- Extends a pressing arm to the crown of the sewer; the operator stacks one to four by hand.
- The arm's tip has an M24 x 1.5 thread, 16 mm deep and open below, with 2 mm of room under it.
- A rubber pad, 32 mm across and 4 mm thick, closes the stack. Its stud is M24 x 1.5, 12 mm long.
- From pad to crown without posts: 131 mm in DN 500, 250 in DN 600, 362 in DN 700 and 470 in DN 800.
- The arm is 296 mm long and can lift the pad about 100 mm; it presses best near its lowest position.
- Load: up to 1.5 kN along the post. A stack of four also takes 250 N sideways at its top.
- Sewage; posts are carried along unused.
- 80 a year.

Four equal posts should leave the arm a short stroke in every pipe. At 110 mm each, 21 to 32 mm remain. At 100 mm the gap would grow to 70 mm in DN 800, and the tall stack would lean.

Each post has a 16 mm stud below and the same thread on top, so it fits the arm, the pad and the next post. The body is 32 mm thick, like the pad, with 27 mm spanner flats.

The stud's relief in the lowest post is the weak place. The sideways load bends it with 250 N x 444 mm = 111 N m; on 21.7 mm that is 111 MPa. Even a threefold peak at the notch stays below the yield of 7075-T6, while 6061 would be past its own. The relief runs into the shoulder with a 1 mm radius. A lathe makes the whole post from bar, apart from the flats, at about 0.24 kg.

The part in build123d (millimetres):

```python
"""Brace post. It stands on z = 0, with a stud below and a thread of the same size on top. The stud's relief is rounded into the shoulder."""

from build123d import *

POST_D = 32
POST_L = 110
POST_THREAD = 24
POST_PITCH = 1.5
POST_STUD = 16
POST_RELIEF = 4
METRIC = {2: (0.4, 2.4, 3.8, 1.5), 2.5: (0.45, 2.9, 4.5, 2), 3: (0.5, 3.4, 5.5, 2.5), 4: (0.7, 4.5, 7, 3), 5: (0.8, 5.5, 8.5, 4), 6: (1, 6.6, 10, 5), 8: (1.25, 9, 13, 6)}
SIDES = (1, -1)
CUT = Mode.SUBTRACT


def block(x0, x1, y0, y1, z0, z1, mode=Mode.ADD):
    with Locations(((x0 + x1) / 2, (y0 + y1) / 2, (z0 + z1) / 2)):
        Box(abs(x1 - x0), abs(y1 - y0), abs(z1 - z0), mode=mode)


def section(*rows):
    """The half section of a turned piece. A row is (diameter, z), or (diameter, z, chamfer)."""
    corners, points = [Vector(r[0] / 2, 0, r[1]) for r in rows], []
    for k, (row, p) in enumerate(zip(rows, corners)):
        points += [p + (q - p).normalized() * row[2] for q in (corners[k - 1], corners[(k + 1) % len(rows)])] if len(row) > 2 else [p]
    return Face(Wire.make_polygon(points))


def bore(places, *rows):
    """Holes at places, whose z points out of the piece. The rows (diameter, z) run from the mouth to the bottom."""
    rows = [(0, rows[0][1]), *rows, *([(0, rows[-1][1])] if rows[-1][0] else [])]
    with Locations(*places):
        add(Solid.revolve(section(*rows), 360, Axis.Z), mode=CUT)


def tapped(places, m, depth, start=0, pitch=None):
    """Blind threads that begin start below the places, drilled three pitches deeper."""
    pitch = pitch or METRIC[m][0]
    core, end = round(m - pitch + 0.01, 1), -start - depth - 3 * pitch
    bore(places, (m, -start), (m, -start - depth), (core, -start - depth), (core, end), (0, end - 0.18 * core))


def spanner_flats(flats, z0, z1):
    """Two flats, toward +x and -x."""
    for s in SIDES:
        block(s * flats / 2, s * flats, -flats, flats, z0, z1, CUT)


neck = POST_THREAD - 2.3
with BuildPart() as post:
    revolve(section((0, -POST_STUD), (POST_THREAD, -POST_STUD, 1), (POST_THREAD, -POST_RELIEF), (neck, 1 - POST_RELIEF), (neck, 0), (POST_D, 0, 0.3), (POST_D, POST_L, 0.3), (0, POST_L)), Axis.Z)
    fillet(post.edges().filter_by_position(Axis.Z, 0, 0).sort_by(SortBy.RADIUS)[0], 1)
    spanner_flats(27, 10, 26)
    tapped([Pos(0, 0, POST_L)], POST_THREAD, POST_STUD + 3, pitch=POST_PITCH)

result = post.part
```
